Each arm of a motorcycle lift has two side plates whose inner faces are 348 mm apart. This part joins them close to the lower pivots, with its centre 50 mm from the pivot axis in one arm and 54 mm in the other. When the table is locked under load, each pivot pushes with about 18 kN, some 35 mm outside its plate, and tries to tilt the plate. The part has to hold both plates square against this. The pivot bolts' M12 heads sit just inside the plates and must stay within reach of a socket spanner. At two arms to a table, 3,000 are used a year, on damp workshop floors.

The two pivots tilt their plates in opposite senses, so the tube carries the same bending along its whole length: 18 kN × 35 mm, about 630 Nm. A 42 mm tube with a 5 mm wall has a section modulus of 4.8 cm³ and sees about 130 MPa. With the same wall, a 27 mm tube would reach about 390 MPa and yield, even in S355.

Going larger would crowd the bolts. At 42 mm the tube's surface is still 29 mm from the nearer pivot axis, enough for the socket. S355 leaves a reserve for overload. The piece is stock tube sawn square to 348 mm. It is welded all round at both ends and powder coated with the arm.

The model, in CadQuery:

```python
"""Heel tube."""

import cadquery as cq

HEAVY = 7.94
ARM_Y = 178
ARM_IN = ARM_Y - HEAVY / 2
HEEL_TUBE = dict(type="tube", d=42, wall=5)

kind = HEEL_TUBE
length = 2 * ARM_IN

result = (
    cq.Workplane("YZ")
    .circle(kind["d"] / 2)
    .circle(kind["d"] / 2 - kind["wall"])
    .extrude(length / 2, both=True)
)
```
